- Holds four 50 mL conical tubes in a centrifuge bucket, and passes their load to its floor.
- Tubes: 29.3 mm across, in holes of 30.2 to 31 mm, with an 82° cone 15 mm long. Caps are 35.5 mm across.
- Datum: the bucket's floor. Tube tips sit 2.5 mm above it and the caps' undersides at 104.5 mm.
- Bucket well: 87 mm across, with flats 81.5 and 76 mm apart, blended into the round at R20, and an R10 foot. Its rim is at 90.5 mm, with a recess 92.5 mm wide and 3 mm deep.
- Load at 4,500 rpm: 11.1 kN on the floor in all.
- Lifted out by hand, without tools, once the tubes are out.
- Every gram adds to the pull on the bucket's pivots.
- Washed, drained and autoclaved at 121 °C. 800 a year; no budget for a mould.

Four tubes fit the well at 37 mm pitch, which leaves 1.5 mm between caps. Each stands in a 30.2 mm bore whose floor has the tube's own 82° cone, so the tip is supported all round. A 4 mm drain lets liquid out.

The tubes need backing all the way down, but the space between them doesn't need filling. Below a 6 mm guide the body is cut back to four lobes with walls of at least 1.5 mm, joined by R11 hollows round an open 19 mm core.

Polypropylene is light and survives the autoclave. With no mould, the insert is machined from rod: bores drilled, lobes milled.

The guide's unequal flats key it in the well with 0.25 mm of play a side. Its 92 mm plate is 2.5 mm thick in a 3 mm recess, so the load goes to the floor. A 10 mm stem, 12 mm high, gives the fingers a hold and ends 2 mm below the caps.

CAD program (build123d, mm):

```python
"""Insert 50. Built from its top face: four lobes round a hollow core, under a guide whose flats key them in the well."""

from math import radians, sqrt, tan
from build123d import *

PIVOT_Z = 81
TIP_Z = 15  # where the tubes end; PIVOT_Z, TIP_Z, RIM_Z and TOP_Z count from the rotor's underside, 12.5 mm below the bucket's floor
EDGE = 0.5
BODY_BLEND = 20
BODY_L = 86
RIM_H = 9
WELL_D, WELL_X, WELL_Y, WELL_FLOOR, WELL_FOOT = 87, 81.5, 76, 4.5, 10
LEDGE_D = 92.5
RING_H = 26
RIM_Z = PIVOT_Z + RING_H / 2
TOP_Z = RIM_Z + RIM_H
INSERT_L = RIM_H + BODY_L - WELL_FLOOR
INSERT_PLAY = 0.25  # a side
PLATE_D, PLATE_T = LEDGE_D - 2 * INSERT_PLAY, 2.5
STEM_50 = 10
STEM_H = 12
GUIDE_50, LOBE_WALL, LOBE_BLEND, CORE_D = 6, 1.5, 11, 19  # a wall backs each 50 mL tube all the way down
LEAD_IN, DRAIN_D = 0.6, 4
PITCH_50 = 37
PLACES_50 = [(i * PITCH_50 / 2, j * PITCH_50 / 2) for i, j in ((1, 1), (-1, 1), (-1, -1), (1, -1))]
BORE_50 = 30.2
LOBE_R = BORE_50 / 2 + LOBE_WALL
HOLLOW_R = PITCH_50 / 2 + sqrt((LOBE_R + LOBE_BLEND)**2 - (PITCH_50 / 2)**2)
HOLLOWS = [(HOLLOW_R, 0), (0, HOLLOW_R), (-HOLLOW_R, 0), (0, -HOLLOW_R)]  # centres of the blends between the lobes
TUBE_50 = 29.3
CONE_50 = 15
FLOOR_50 = 82
TIP_50 = TUBE_50 / 2 - CONE_50 * tan(radians(FLOOR_50 / 2))
SLOPE_50 = (TUBE_50 / 2 - TIP_50) / CONE_50
APEX_50 = TIP_Z - TIP_50 / SLOPE_50 - TOP_Z
UP = (Align.CENTER, Align.CENTER, Align.MIN)
DOWN = (Align.CENTER, Align.CENTER, Align.MAX)


def flatted(d, x, y, grow):
    """A circle with four blended flats."""
    with BuildSketch() as outline:
        Circle(d / 2 + grow)
        Rectangle(x + 2 * grow, y + 2 * grow, mode=Mode.INTERSECT)
        fillet(outline.vertices(), BODY_BLEND + grow)
    return outline.sketch


def well_outline(grow=0):
    return flatted(WELL_D, WELL_X, WELL_Y, grow)


def tube_hole(bore, slope, apex):
    """Lead-in, bore, cone and drain, from the insert's top face."""
    r, drain = bore / 2, DRAIN_D / 2
    with BuildPart() as hole:
        with BuildSketch(Plane.XZ):
            Polygon((0, -INSERT_L), (drain, -INSERT_L), (drain, apex + drain / slope), (r, apex + r / slope), (r, -LEAD_IN), (r + LEAD_IN, 0), (0, 0), align=None)
        revolve(axis=Axis.Z)
    return hole.part


def insert_top(stem):
    with BuildPart() as top:
        Cylinder(PLATE_D / 2, PLATE_T, align=DOWN)
        Cylinder(stem / 2, STEM_H, align=UP)
        chamfer(top.edges().group_by(Axis.Z)[-1], EDGE)
    return top.part


with BuildPart() as insert:
    extrude(well_outline(-INSERT_PLAY), amount=-INSERT_L)
    fillet(insert.edges().group_by(Axis.Z)[0], WELL_FOOT)
    with BuildSketch(Plane.XY.offset(-GUIDE_50)):
        Circle(PLATE_D)
        Polygon(*[place for pair in zip(HOLLOWS, PLACES_50) for place in pair], align=None, mode=Mode.SUBTRACT)
        with Locations(*PLACES_50):
            Circle(LOBE_R, mode=Mode.SUBTRACT)
        with Locations(*HOLLOWS):
            Circle(LOBE_BLEND)
        Circle(CORE_D / 2)
    extrude(amount=-INSERT_L, mode=Mode.SUBTRACT)
    add(insert_top(STEM_50))
    with Locations(*PLACES_50):
        add(tube_hole(BORE_50, SLOPE_50, APEX_50), mode=Mode.SUBTRACT)

result = insert.part
```
